- Anchors the closed end of an air bellows at the fingertip of an exercise glove. It also spans the last finger joint.
- Datum: centre of the neighbouring strip's last seat, at the cloth; Y to the fingertip.
- A rebate under that seat is 7.4 mm wide and 1.4 mm deep, from Y -2.4 to the seat's front edge at Y 3.7.
- A hard cap holds the bellows. Its foot is 15.6 mm wide, from Y 12.6 to 22.5, with its sole at Z 3.
- Four pegs, 1.2 mm thick, stand at X ±6.35: two from Y 13.3 to 16, two from Y 20.4 to 22.3. Barbs are 0.7 mm deep, with their ledge at Z 1.6.
- The bellows pushes the cap toward the fingertip with 14 N, 12 mm above the cloth. Its folds reach down to Z 3.5.
- Fully bent, the joint asks for 12 mm of extra length. This gap must give at least 7 mm; its neighbours give the rest.
- Sewn goods are made on flat-bed machines; 200,000 a year.

The cap tries to tip over its front edge. The thrust acts 9 mm above the sole, so 14 x 9 / 7.85 gives about 16 N of lift at the two rear pegs. Their four barb faces bear on the seat floor with about 0.6 x 2.7 mm each, or 2.5 MPa, which TPU of 85 Shore A should hold; a pull test must confirm it.

The seat is therefore one long pad, 11.8 mm, with slots for all four pegs. A lip 1.5 mm thick closes its front and stops the cap's toe after 0.1 mm, so the pegs don't take the forward push alone.

Behind the pad, a 0.6 mm web with two pleats opens by 7.4 mm and stays under the folds at 3.2 mm high. A tongue fits the neighbour's rebate, and one tack holds both strips. Between the slots the floor is flat, and can be stitched before the cap is fitted. The part is injection-moulded with its pleats folded.

CAD program (build123d, mm):

```python
"""Tip strip."""

import math
from build123d import *

DRAFT = 0.6
PLAY = 0.1
PITCH = 16  # a band and a group of folds
CLIP_L = 6.8
AXIS = 12  # air line above the cloth
NECK_D = 9.4
THROAT = (-2.2, 0.2)
KNOB_END = 4.2
CLIP_HALF = 7.8
CAP_END = 6.5
BLOCK_END = -12.5
BLOCK_WALL = 3
CAP_ROOM, BLOCK_ROOM = (THROAT[1] - 2 * PLAY, KNOB_END + 2 * PLAY), (BLOCK_END + BLOCK_WALL, CLIP_L / 2 - BLOCK_WALL)  # from, to
PEG_X, PEG_T, CATCH, RECESS_H, FOOT_Z = 6.35, 1.2, 0.7, 1.6, 3
CLIP_PEGS, CAP_PEGS, BLOCK_PEGS = [(-2, 2)], [(-2.7, CAP_ROOM[0]), (CAP_ROOM[1], CAP_END - 0.2)], [(BLOCK_END + 0.2, BLOCK_ROOM[0]), (BLOCK_ROOM[1], CLIP_L / 2 - 0.2)]  # each row from, to
FITTING_D = 7
TAB_H, TAB_OUT, TAB_L, TAB_END, SADDLE = 4.4, 9.5, 7.4, 1.6, (7, 1.4)
TONGUE = (7.2, 6, 1.4)  # a strip starts in a rebate under the last seat of the one before, and is tacked with it
PLEATS, PLEAT_W, PLEAT_T, PLEAT_H, PLEAT_R, PLEAT_LEAN = 2, 12, 0.6, 3.2, 0.5, 87


def sin(degrees):
    return math.sin(math.radians(degrees))


def cos(degrees):
    return math.cos(math.radians(degrees))


def both_sides(half):
    """A closed outline from its right half, given from the top down."""
    return [(-x, z) for x, z in half] + half[::-1]


def spun(points, place=Location()):
    """A solid of revolution about Y, from (radius, y) points."""
    with BuildPart() as part:
        with BuildSketch():
            Polygon(*points, align=None)
        revolve(axis=Axis.Y)
    return part.part.moved(place)


def rib(length, width, at, z0, z1):
    """A drafted rib or blade from its root at z0 to z1."""
    with BuildPart() as part:
        with BuildSketch(Plane.XY.offset(z0)):
            with Locations(at):
                Rectangle(length, width)
        extrude(amount=z1 - z0, taper=DRAFT)
    return part.part


SEATS = {  # of a strip: its pad from and to; its rows of pegs
    "block": (BLOCK_END - TAB_END, TAB_L / 2, BLOCK_PEGS), "clip": (-TAB_L / 2, TAB_L / 2, CLIP_PEGS), "cap": (-TAB_L / 2, CAP_END + TAB_END, CAP_PEGS)}
SADDLES = [(BLOCK_END + BLOCK_WALL / 2, FITTING_D), ((CLIP_L - BLOCK_WALL) / 2, NECK_D)]  # under the walls of the block, each with the neck that it bears
STRIPS = {"Long root strip": ("block", "clip", "clip"), "Short root strip": ("block", "clip"), "Knuckle strip": ("tongue", "clip", "clip", "clip"),
          "Link strip": ("tongue", "clip", "clip"), "Tip strip": ("tongue", "cap")}  # what it has at each band


def seats_of(name):
    return [(k * PITCH, seat) for k, seat in enumerate(STRIPS[name]) if seat in SEATS]


def pleats(name):
    """One pleated web under each group of folds."""
    mid = PLEAT_R + PLEAT_T / 2
    leg = (PLEAT_H - PLEAT_T - 2 * mid * (1 - cos(PLEAT_LEAN))) / sin(PLEAT_LEAN)
    flat = (PITCH - TAB_L) / 2 - PLEATS * (2 * mid * sin(PLEAT_LEAN) + leg * cos(PLEAT_LEAN))
    pleat = [(-PLEAT_LEAN, PLEAT_R), leg, (2 * PLEAT_LEAN, PLEAT_R), leg, (-PLEAT_LEAN, PLEAT_R)]
    web = band([flat, *pleat * PLEATS, flat], PLEAT_T, PLEAT_W)
    return [Pos(0, k * PITCH + TAB_L / 2, PLEAT_T) * Rot(0, 0, 90) * web for k in range(len(STRIPS[name]) - 1)]


def strip_hollows(name):
    """The slot of each peg, the recess for its barbs, and the rebate for the next strip."""
    (width, length, t), (end, last) = TONGUE, seats_of(name)[-1]
    rows = [(y + y0, y + y1) for y, seat in seats_of(name) for y0, y1 in SEATS[seat][2]]
    hollows = [rib(wide + PLAY, y1 - y0 + PLAY, (x, (y0 + y1) / 2), 0, top)
               for y0, y1 in rows for x in (-PEG_X, PEG_X) for wide, top in ((PEG_T + PLAY, FOOT_Z), (PEG_T + 2 * (CATCH + PLAY), RECESS_H))]
    return hollows + [rib(width + 2 * PLAY, length + 2 * PLAY, (0, end + (TAB_L - length) / 2), 0, t)] * (last == "clip")


def zones(section, t):
    """Walks the middle of a cloth that starts along +X with its outer face on z = 0. A number in section is a straight run, a pair is
    (angle, inside radius) of a fold toward -Z. Gives each run, and each quarter of a fold, as stations (flat length, x, z, heading)."""
    w, x, z, a, out = 0, 0, -t / 2, 0, []
    for step in section:
        if isinstance(step, tuple):
            angle, r = step[0], math.copysign(step[1] + t / 2, step[0])
            parts = math.ceil(abs(angle) / 90)
            for k in range(parts):
                turns = [angle * (k + i / 6) / parts for i in range(7)]
                out.append([(w + r * math.radians(d), x + r * (sin(a + d) - sin(a)), z + r * (cos(a + d) - cos(a)), a + d) for d in turns])
        else:
            out.append([(w, x, z, a), (w + step, x + step * cos(a), z - step * sin(a), a)])
        w, x, z, a = out[-1][-1]
    return out


def band(section, t, width):
    """A folded cloth of even width, centred on Y."""
    with BuildPart() as part:
        with BuildSketch(Plane.XZ):
            with BuildLine():
                for zone in zones(section, t):
                    for k in (-1, 1):
                        points = [(x + k * t / 2 * sin(a), z + k * t / 2 * cos(a)) for _, x, z, a in zone]
                        Line(*points) if len(zone) == 2 else ThreePointArc(*points[::3])
                for _, x, z, a in (zones(section, t)[0][0], zone[-1]):
                    Line(*[(x + k * t / 2 * sin(a), z + k * t / 2 * cos(a)) for k in (-1, 1)])
            make_face()
        extrude(amount=width / 2, both=True)
    return part.part


name = "Tip strip"

inner = CLIP_HALF + PLAY
with BuildPart() as part:
    for y, seat in seats_of(name):
        start, end = (y + offset for offset in SEATS[seat][:2])
        with BuildSketch(Plane.XZ.offset(-end)):
            Polygon(*both_sides([(inner, FOOT_Z), (inner, TAB_H - 0.4), (inner + 0.4, TAB_H), (TAB_OUT - 0.5, TAB_H), (TAB_OUT - 0.1, TAB_H - 0.4), (TAB_OUT, 0)]), align=None)
        extrude(amount=end - start)
    add(pleats(name))
    if seat == "cap":  # its socket is shut at the fingertip
        add(rib(2 * inner + 1, TAB_END - PLAY, (0, end - (TAB_END - PLAY) / 2), FOOT_Z, TAB_H))
    if STRIPS[name][0] == "tongue":
        add(rib(TONGUE[0], TONGUE[1] + PLAY, (0, (TAB_L - TONGUE[1] + PLAY) / 2), 0, TONGUE[2]))
    else:
        for y, d in SADDLES:
            add(rib(*SADDLE, (0, y), FOOT_Z, AXIS - d / 2 + 0.8))
            add(spun([(0, y - 1), (d / 2 + PLAY / 2, y - 1), (d / 2 + PLAY / 2, y + 1), (0, y + 1)], Pos(0, 0, AXIS)), mode=Mode.SUBTRACT)
    add(strip_hollows(name), mode=Mode.SUBTRACT)

result = part.part
```
